Please design the rod that pulls on the springs of a robot's balancer. Take the centre of the rod end's ball as datum. The rod end is a bought one with an eye of 41 mm radius and an M36 × 3 male shank, threaded from 58 to 140 mm. At the other end the rod stands in a socket in the piston, 30 mm deep, whose floor is 604 mm from the datum; the socket will be bored to suit.

A fixed guide tube reaches into the rod from the piston's end. Its bush is 29.6 mm across and comes to within 159 mm of the datum. Outside, the rod slides through a plastic guide ring, which sits in a 58 mm bore in the can's end and will be made to your diameter. The pull reaches 10 kN, and the stroke is about 220 mm. The exposed length meets oil mist and scale. 3,000 are needed yearly.

Because a guide runs inside it, the rod has to be a tube. I take drawn S355, 50 mm outside with a 30 mm bore. The bore gives the 29.6 mm bush 0.4 mm of play, and the outside leaves 4 mm all round for the guide ring in its 58 mm bore.

It is sawn to 560 mm, so it starts on the socket's floor and ends 44 mm from the ball's centre, 3 mm clear of the eye. That end is tapped M36 × 3 directly, with a 37 mm counterbore over the first 14 mm, where the shank has no thread. The thread leaves 7 mm of wall, or 946 mm², so 10 kN gives 11 MPa.

The rod is welded to its piston and hard-chromed with it, since the outside slides in the guide ring and is exposed to scale.

The model, in CadQuery:

```python
"""Piston rod, along Z. The centre of the rod end's ball is at z = CAN_SPAN (739.5), not at the origin; the piston's end points to -Z."""

import math
import cadquery as cq

PITCH = {3: 0.5, 4: 0.7, 5: 0.8, 6: 1, 8: 1.25, 10: 1.5, 12: 1.75, 16: 2, 20: 1.5, 35: 1.5, 36: 3}  # fine threads from M20 on


def polar(r, angle, about=(0, 0)):
    return about[0] + r * math.cos(math.radians(angle)), about[1] + r * math.sin(math.radians(angle))


LOWER_ARM = 950
LEAN = 24
PIN_AT = (-20, 250)
CAN_SPAN = math.dist(polar(LOWER_ARM, 90 - LEAN), PIN_AT)
ROD_D = 50
ROD_BORE = 30
ROD_LONG = 560
ROD_EYE = 44
SHANK_THREAD = (58, 140)
PISTON_Z = CAN_SPAN - ROD_EYE - ROD_LONG - 10


def tap_drill(d, depth):
    """Diameter and full depth of the hole under a thread."""
    return round((d - PITCH[d]) * 20) / 20, depth + 2 * PITCH[d]


def drilled(profile, z):
    """A tool with corners (r, depth), going down from z."""
    return (
        cq.Workplane("XZ", origin=(0, 0, z))
        .polyline([(r, -depth) for r, depth in profile])
        .close()
        .revolve(360, (0, 0), (0, 1))
    )


z0 = PISTON_Z + 10
z1 = CAN_SPAN - ROD_EYE

spot_d, spot_depth = 37, SHANK_THREAD[0] - ROD_EYE
spot = drilled([(0, 0), (spot_d / 2, 0), (spot_d / 2, spot_depth), (0, spot_depth + 0.3 * spot_d)], z1)

tap_d, tap_depth = 36, SHANK_THREAD[1] - ROD_EYE + 6
d, deep = tap_drill(tap_d, tap_depth)
tap = drilled(
    [(0, 0), (tap_d / 2, 0), (tap_d / 2, tap_depth), (d / 2, tap_depth), (d / 2, deep), (0, deep + 0.3 * d)],
    z1,
)

result = (
    cq.Workplane("XY", origin=(0, 0, z0))
    .circle(ROD_D / 2)
    .circle(ROD_BORE / 2)
    .extrude(z1 - z0)
    .cut(spot)
    .cut(tap)
)
```
